A robot's turret may turn a little more than a full circle before it must stop. For this we need a loose dog that a pin under the turret tips over, and that then blocks the pin; 1,000 a year. The dog swings on a fixed 8 mm cross pin, the datum, in a cast throat 14 mm wide whose floor lies 10 mm below the datum. It falls to either side onto an iron flank that is left as cast, leans 38° from upright, runs 8 mm off the line through the datum, and ends 32 mm above it. The turret's pin is 28 mm thick and moves level, across the cross pin. Its lower end, with a 1.5 mm bevel, passes 38 mm above the datum. It pushes with 14 kN at the drive's peak torque, and 46 kN in a run at full speed. Dust and spatter get in.

The dog must catch the turret's pin from either side and pass its push to the iron. A flat bar with round ends does that, so I cut it by laser from 12 mm wear steel of 450 HB, drill it and blacken it. That leaves 2 mm of side play in the throat for dirt.

It is 16 mm wide, so that it lies flat on flanks 8 mm off the centre line. Its far end reaches 60 mm from the hole. Tipped by 38°, it still stands 52 × cos 38° + 8 = 49 mm high, or 48 mm where it hangs low by the play in its hole. That is an overlap of at least 10 mm with the pin. The pin's edge touches it about 44 mm along, and the flank supports it to 47 mm. So where it lies flat, the 46 kN squeeze the dog and don't bend it.

The hole is 10 mm on the 8 mm cross pin. Play there lets the dog settle on the flank, and spares the cross pin the blow. A flank left as cast may lie 1 mm off its place, and a hole of 8.5 mm would give only 0.25 mm each way. Where the flank stood too near, the dog would then rest on its lower end, and the push would lever on the cross pin. 10 mm gives 1 mm each way, and leaves 3 mm of steel beside the hole and 1 mm above the throat's floor.

The part in CadQuery (millimetres):

```python
"""Stop dog, lying flat: the cross pin's axis is z, and the dog's far end points along +y."""

import cadquery as cq

DOG = (52, 16, 12)
DOG_PIN = (8, 32)
DOG_PLAY = 1  # each way on the cross pin, so that the dog lies flat on a flank left as cast

length, width, thick = DOG
dog = (
    cq.Workplane("XY")
    .center(0, length / 2)
    .slot2D(length + width, width, 90)
    .extrude(thick)
    .faces(">Z")
    .workplane(origin=(0, 0, thick))
    .hole(DOG_PIN[0] + 2 * DOG_PLAY)
)

result = dog
```
